- Datum: the sealing plane at the bottom, heights upward.
- This vessel holds the sample above a 47 mm filter disc and seals on the disc's rim. Below the disc is a flat glass flange, 58 mm across, with a 40 mm porous glass frit flush in its face, over a 38 mm opening.
- At least 10 cm² of the disc must stay open.
- Capacity: 300 mL at one pour, with levels shown at 100, 200 and 300 mL, true within 5%.
- A clamp fork with a 47.5 mm gap presses down with 53 N, at 23.75 mm radius and 7.4 mm height, on a face sloping 20°. The fork is 2.5 mm thick and needs free height above it to open, up to about 25 mm.
- The clamp's handle stays more than 65 mm from the axis.
- Height at most 180 mm.
- Water, alcohols, acetonitrile; steam at 121 °C. Only glass may touch the sample.
- 5,000 a year.

A straight tube at the 38 mm opening would hold 300 mL only at 265 mm, so the vessel has a narrow neck and a wide body. I work both from 75 mm borosilicate tube with a 2.5 mm wall on the glass lathe.

The neck is 44 mm outside and stays straight up to about 23 mm, where the shoulder begins to curve out, which leaves the fork room to open. The flange is 58 mm across and 5.5 mm thick at its edge, with a back sloping 20° to meet the fork. Its face is lapped flat. A 0.5 mm radius at the bore keeps a sharp edge off the disc.

The body reaches 131 mm and ends in a flared, rounded rim 82 mm across. The levels come out at about 51, 77 and 103 mm. They are marked by grooves 1 mm wide and 0.2 mm deep, round-bottomed so that they start no crack, and filled with enamel.

CAD program (CadQuery, mm):

```python
"""Funnel."""

from math import asin, degrees, pi, radians, tan
import cadquery as cq

FLANGE_D, FLANGE_EDGE, FLANGE_BACK = 58, 5.5, 20
NECK_D, OPEN_D = 44, 38
BORE_EDGE = 0.5  # radius where the funnel's bore meets the membrane
FUNNEL_D, FUNNEL_H, RIM_D, FLARE_H, LIP_R = 75, 131, 82, 9, 1.3
FUNNEL_WALL = 2.5
SHOULDER_LOW, SHOULDER_HIGH, SHOULDER_R = 25, 43, 16
MARKS_ML, MARK_L, MARK_W, MARK_DEPTH = (100, 200, 300), 40, 1, 0.2
MARK_R = (MARK_W ** 2 / 4 + MARK_DEPTH ** 2) / (2 * MARK_DEPTH)  # round-bottomed and fire-smooth, so that they start no crack


def outline(points):
    """A sketch through corners (x, y), or (x, y, radius) where they are rounded."""
    sketch = cq.Sketch().polygon([p[:2] for p in [*points, points[0]]])
    for x, y, radius in (p for p in points if len(p) == 3):
        sketch.vertices(cq.selectors.NearestToPointSelector((x, y, 0))).fillet(radius).reset()
    return sketch


def turned(profile):
    """The solid of a profile of (r, z), turned about the Z axis."""
    return cq.Workplane("XZ").placeSketch(outline(profile)).revolve(360, (0, 0, 0), (0, 1, 0))


def closed(profile):
    """A profile of (r, z), taken to the axis at both ends."""
    return [(0, profile[0][1]), *profile, (0, profile[-1][1])]


def flange_back(r):
    """Height of a flange's sloping back over its face."""
    return FLANGE_EDGE + (FLANGE_D / 2 - r) * tan(radians(FLANGE_BACK))


def funnel_profiles(stock=0):
    """Outside and room of the funnel; stock is left on the flange for lapping."""
    neck, flange, body, rim, wall = NECK_D / 2, FLANGE_D / 2, FUNNEL_D / 2, RIM_D / 2, FUNNEL_WALL
    outer = [(flange, -stock, 1), (flange, FLANGE_EDGE, 2), (neck, flange_back(neck), 2), (neck, SHOULDER_LOW, 5), (body, SHOULDER_HIGH, SHOULDER_R),
             (body, FUNNEL_H - FLARE_H, 14), (rim + 0.7, FUNNEL_H, LIP_R)]
    room = [(OPEN_D / 2 + 2, -1 - stock), (OPEN_D / 2 + 2, -stock), (OPEN_D / 2, -stock, BORE_EDGE + stock), (OPEN_D / 2, SHOULDER_LOW + 0.5, 7.5), (body - wall, SHOULDER_HIGH + 1, SHOULDER_R - wall),
            (body - wall, FUNNEL_H - FLARE_H + 0.5, 14 + wall), (rim - wall, FUNNEL_H, LIP_R), (rim, FUNNEL_H), (rim, FUNNEL_H + 1)]
    return closed(outer), closed(room)


def mark_heights():
    """The level of each mark, from the volume of the room."""
    level, area = FUNNEL_H / 2, pi * (FUNNEL_D / 2 - FUNNEL_WALL) ** 2
    wetted = turned(funnel_profiles()[1]).intersect(cq.Workplane("XY").circle(FUNNEL_D / 2).extrude(level))
    volume = wetted.val().Volume()
    return [round(level + (1000 * ml - volume) / area, 1) for ml in MARKS_ML]


(outer, room), levels = funnel_profiles(), mark_heights()
half = degrees(asin(MARK_L / FUNNEL_D))
marks = (
    cq.Workplane("XZ")
    .pushPoints([(FUNNEL_D / 2 - MARK_DEPTH + MARK_R, z) for z in levels])
    .circle(MARK_R)
    .revolve(2 * half, (0, 0, 0), (0, 1, 0))
    .rotate((0, 0, 0), (0, 0, 1), -90 - half)
)
funnel = turned(outer).cut(turned(room)).cut(marks)

result = funnel
```
